One spring must hold a folding knife's blade shut with about 110 Nmm and, once a finger has turned it 20°, throw it open with about 120 mJ; 30,000 a year are wanted, for greased but unsealed handles. With the pivot as origin, x to the butt and y to the back, its front end turns in a hole in the blade 5.6 mm from the pivot, at 29° when shut and swinging clockwise, and its tail bears at (69, 11.2) on the rear end of a slot that lets it slide forward once spent. It lies on a liner in a pocket 2.2 mm high, within x −6.8 to 92 and y −6.8 to 12.6, and must go round a screw at (66, 3.3); below the liner's outer face the blade fills 1.75 to 4.65 mm, and the tail's slot, 2.2 mm wide, has its floor at 3.0 mm.

The pocket is long and only 2.2 mm high, so a flat bow of wire fits where a coil would not. Music wire of 1.8 mm leaves 0.2 mm above and below. It is bent on a wire former and phosphated, since carbon steel rusts; grease does the rest.

From the blade the wire runs back in a wide bow of 40 mm radius, turns round behind the screw in a loop of 3.5 mm radius and returns to the tail. The loop is the worst place: it starts 11.7 mm off the line of force, and its curvature adds about 24%. At dead centre the force is 60 N, so the stress is 1.24 × 60 × 11.7 / 0.573 = 1,520 MPa, about 75% of the wire's strength.

Both ends turn down at 2.2 mm radius. The front hook reaches 2.45 mm into the blade and stops short of its far face. The tail hook ends 0.4 mm above the floor of its slot.

The model, in CadQuery:

```python
"""Assist spring. Music wire. It pushes its ends apart with 54 N to hold the blade shut and 60 N at dead centre, then gives it 120 mJ up to 95 degrees.

The origin is on the pivot's axis, level with the middle of the wire, 1.1 mm above the liner's outer face.
"""

import math

import cadquery as cq

WIRE_D, HOOK_R = 1.8, 2.2
FRONT_HOOK_L = 5.3
TAIL_HOOK_L = 3.7
CRANK_R = 5.6
CRANK_ANGLE = 29
SPRING_BENDS = [((42, 0.6), 30, 2), ((73, -3), 40, -15.5), ((100, 7.2), 3.5, 0)]  # knee, bow and loop: corner, radius, degrees more when free
TAIL = cq.Vector(69, 11.2, 0)


def polar(r, angle):
    return cq.Vector(r * math.cos(math.radians(angle)), r * math.sin(math.radians(angle)), 0)


CRANK = polar(CRANK_R, CRANK_ANGLE)
SPRING_PATH = [
    CRANK - cq.Vector(0, 0, FRONT_HOOK_L),
    CRANK,
    *[cq.Vector(*corner, 0) for corner, _, _ in SPRING_BENDS],
    TAIL,
    TAIL - cq.Vector(0, 0, TAIL_HOOK_L),
]
SPRING_RADII = [HOOK_R, *[radius for _, radius, _ in SPRING_BENDS], HOOK_R]


def filleted_path(points, radii):
    """Straight legs joined by tangent arcs, one radius for each inner corner."""
    edges = []
    start = points[0]
    for before, corner, after, radius in zip(points, points[1:], points[2:], radii):
        back = (before - corner).normalized()
        ahead = (after - corner).normalized()
        setback = radius / math.tan(back.getAngle(ahead) / 2)
        arc_start = corner + back * setback
        arc_end = corner + ahead * setback
        edges.append(cq.Edge.makeLine(start, arc_start))
        edges.append(cq.Edge.makeTangentArc(arc_start, back * -1, arc_end))
        start = arc_end
    edges.append(cq.Edge.makeLine(start, points[-1]))
    return cq.Wire.assembleEdges(edges)


# Its legs bow a little under this load, and are drawn straight
path = filleted_path(SPRING_PATH, SPRING_RADII)
spring = cq.Workplane("XY", origin=SPRING_PATH[0].toTuple()).circle(WIRE_D / 2).sweep(path)

result = spring
```
